A wheelchair rider who stands up pushes on the armrest, and this part carries that push back to the hinge. Its rear end goes over a cast spigot, 31.4 mm wide, which reaches 88 mm in from the hub's face, is milled to a height of 45.9 mm between 6 and 84 mm, and has M5 threads in its underside at 20 and 69 mm. At 300 mm from the same face a plastic end piece begins, whose plug is 31.8 × 45.8 mm and 16 mm deep. A soft pad 36 mm wide is glued along the top. The push is 565 N downward, 202 mm from the hub. Hands, sweat and rain touch it daily. We need 2,000 a year.

Both plugs ask for the same hole, about 32 × 46 mm, all along, which is what a box section gives. A section of 36 × 50 × 2 mm fits them and has the pad's width. In height only 0.1 mm of play is left on the spigot, so the armrest does not rattle. But the section needs its own extrusion die, and its inside height will stray by a few tenths, so that some tubes would not go on. The spigot must therefore be milled to 0.1 mm under the smallest inside height measured in each delivery of tube.

The greatest bending is at the front of the spigot's milled faces, 118 mm behind the load: 565 × 0.118 = 67 N m. With a section modulus of about 4,600 mm³ that is 14.5 MPa, so 6061-T6 with 2 mm walls has ample strength, and the tube stays light to swing up.

It is sawn to 300 mm, with two 5.5 mm holes drilled in a jig. They are in the lower wall only, where neither hand nor pad meets the screws. Powder coating protects it from sweat. Both ends are plugged while it is coated, the rear one to beyond the second hole, because 0.06 to 0.1 mm of powder each on floor and roof would use up the play on the spigot.

The part in build123d (millimetres):

```python
"""Armrest beam left."""

import math
from collections import namedtuple
from build123d import *

PITCH = {3: 0.5, 4: 0.7, 5: 0.8, 6: 1, 8: 1.25, 10: 1, 12: 1, 16: 1.5, 20: 1.5, 25: 1.5}
TUBE_WALL = 2
REST_BEAM = (36, 50)
REST_START = -48
REST_END = {1: -348, -1: -308}
REST_SCREWS = (-68, -117)
HEAD_TONGUE_SCREWS = (-290, -230)
Drilling = namedtuple("Drilling", "kind d at along depth sunk", defaults=[0])  # kind: drill, ream or tap; depth: of the full diameter or of the thread; sunk: the chamfer at its mouth


def outline(corners, inset=0.0):
    """A face through corners (x, y, radius), set in all round by inset."""
    corners = [(*c, 0)[:3] for c in corners]
    if sum(a[0] * b[1] - b[0] * a[1] for a, b in zip(corners, corners[1:] + corners[:1])) < 0:
        corners = corners[::-1]
    points, arcs = [Vector(c[0], c[1]) for c in corners], []
    for k, p in enumerate(points):
        u, v = (p - points[k - 1]).normalized(), (points[(k + 1) % len(points)] - p).normalized()
        turn = math.atan2(u.cross(v).Z, u.dot(v))
        tip = p + Vector(-u.Y - v.Y, u.X + v.X) * (inset / (1 + u.dot(v)))
        r = corners[k][2] and max(corners[k][2] - inset * math.copysign(1, turn), min(corners[k][2], 2))
        leg = r * math.tan(abs(turn) / 2)
        arcs.append((tip - u * leg, tip + (v - u).normalized() * (r / math.cos(turn / 2) - r), tip + v * leg))
    edges = []
    for (a, b, c), following in zip(arcs, arcs[1:] + arcs[:1]):
        if (a - c).length > 1e-6:
            edges.append(Edge.make_three_point_arc(a, b, c))
        if (following[0] - c).length > 1e-6:
            edges.append(Edge.make_line(c, following[0]))
    return Face(Wire(edges))


def oblong(x0, x1, y0, y1, r=0):
    return [(x0, y0, r), (x1, y0, r), (x1, y1, r), (x0, y1, r)]


def turned(profile, inset=0.0):
    """A profile (radius, z, corner radius) revolved about Z; what lies past the axis is left off."""
    face = outline(profile, inset)
    if min(c[0] for c in profile) < 0:
        face = (face & outline(oblong(0, 1000, -1000, 1000))).faces()[0]
    return Solid.revolve(Plane.XZ * face, 360, Axis.Z)


def drilled(holes):
    """What drills, reamers and taps take away."""
    cuts = []
    for h in holes:
        core, full = {"tap": (h.d - PITCH.get(h.d, 0), h.depth + 2 * PITCH.get(h.d, 0)), "ream": (h.d - 0.2, h.depth + 0.8), "drill": (h.d, h.depth)}[h.kind]
        end = h.depth + 0.5 * (h.kind == "ream")
        step = [(h.d / 2, end), (core / 2, end)] if core != h.d else []
        mouth = [(h.d / 2 + h.sunk + 1, -1), (h.d / 2, h.sunk)] if h.sunk else [(h.d / 2, -1)]
        cuts.append(Plane(h.at, z_dir=h.along) * turned([(0, -1), *mouth, *step, (core / 2, full), (0, full + 0.3 * core)]))
    return cuts


def tube(w, h, length, holes=(), wall=TUBE_WALL):
    with BuildPart() as part:
        with BuildSketch():
            RectangleRounded(w, h, wall)
            Rectangle(w - 2 * wall, h - 2 * wall, mode=Mode.SUBTRACT)
        extrude(amount=length)
        if holes:
            add(drilled(holes), mode=Mode.SUBTRACT)
    return part.part


def rest_beam_holes(side):
    """z runs forward from the hub."""
    holes = [(5.5, y) for y in REST_SCREWS] + ([(4, y) for y in HEAD_TONGUE_SCREWS] if side < 0 else [])
    return [Drilling("drill", d, (0, -REST_BEAM[1] / 2, REST_START - y), (0, 1, 0), 4) for d, y in holes]


result = tube(*REST_BEAM, REST_START - REST_END[1], rest_beam_holes(1))
```
